One bar makes the thumb of a prosthetic hand close as the fingers close, by joining a hardened 3 mm pin in the thumb to a hardened 4 mm pin in the fingers, 23.6 mm away. Each pin crosses a fork 3.2 mm wide whose root lies 6 mm behind the pin's centre, and the bar turns about 60° on both at every grip, 300 times a day. A full pinch pushes it together with some 500 N; nobody will oil it after assembly, and 1,200 are needed a year.

The load is modest but the eyes rub for years, so the bearing decides the material. Phosphor bronze runs directly on the hardened pins, and no bushes are needed. With a thickness of 3 mm, which leaves 0.2 mm in the forks, 500 N presses the smaller pin with 500 / (3 × 3) = 56 MPa, acceptable for a slow swing.

A flat outline suits laser cutting. The eyes are cut undersize, then drilled and reamed in a jig, because a laser edge is no bearing surface and the jig also sets the 23.6 mm. They finish at 3.05 and 4.05 mm. The ends have radii of 3 and 3.8 mm, well clear of the fork roots, and leave at least 1.4 mm of metal round each hole. Between them the bar narrows to 4.5 mm, where the push is only 500 / 13.5 = 37 MPa.

CAD program (OpenSCAD, mm):

```openscad
// Link.

$fn = 96;

function polar(radius, degrees) = radius * [cos(degrees), sin(degrees)];

PIN_PLAY = 0.05;
ORIGIN = [0, 0];
FINGER_AXIS = [61, 6];
THUMB_AXIS = [52, -27.5];
CRANK = 11.5;
FINGER_CRANK_ANGLE = -72;
THUMB_CRANK_ANGLE = 127;
FINGER_CRANK = polar(CRANK, FINGER_CRANK_ANGLE);
THUMB_CRANK = polar(CRANK, THUMB_CRANK_ANGLE);
LINK_LINE = FINGER_AXIS + FINGER_CRANK - THUMB_AXIS - THUMB_CRANK;
LINK_EYE_R = 3.8;
THUMB_TAIL_R = 3;
LINK_X = [16, 19];
LINK_WAIST = 4.5;
LINK_PINS = [3, 4];  // pins: thumb, fingers
eps = 0.01;

// The direction of the normal to the straight run from one circle [centre, radius]
// to the next, with the circles on its left; a negative radius is a hollow.
function tangent_angle(a, b) =
    let (d = b[0] - a[0])
    atan2(d.y, d.x) - acos((a[1] - b[1]) / norm(d));

// The arc round a circle, between the runs that join it to its neighbours.
function arc(before, wheel, after, steps = $fn / 2) =
    let (
        start = tangent_angle(before, wheel),
        end = tangent_angle(wheel, after),
        sweep = (end - start + sign(wheel[1]) * 720) % 360
    )
    [for (i = [0 : steps]) wheel[0] + polar(wheel[1], start + sweep * i / steps)];

// A face whose rim runs counter-clockwise round circles, tangent from each to the next.
module outline(wheels) {
    n = len(wheels);
    polygon([
        for (i = [0 : n - 1])
            each arc(wheels[(i + n - 1) % n], wheels[i], wheels[(i + 1) % n])
    ]);
}

// A round hole along Z through the given thickness.
module hole(place, d, thickness) {
    translate([place.x, place.y, -eps])
        cylinder(d = d, h = thickness + 2 * eps);
}

far = [norm(LINK_LINE), 0];
waist = 40;
thickness = LINK_X[1] - LINK_X[0];

module link() {
    difference() {
        linear_extrude(thickness)
            outline([
                [ORIGIN, THUMB_TAIL_R],
                [far / 2 - [0, waist + LINK_WAIST / 2], -waist],
                [far, LINK_EYE_R],
                [far / 2 + [0, waist + LINK_WAIST / 2], -waist]
            ]);
        hole(ORIGIN, LINK_PINS[0] + PIN_PLAY, thickness);
        hole(far, LINK_PINS[1] + PIN_PLAY, thickness);
    }
}

link();
```
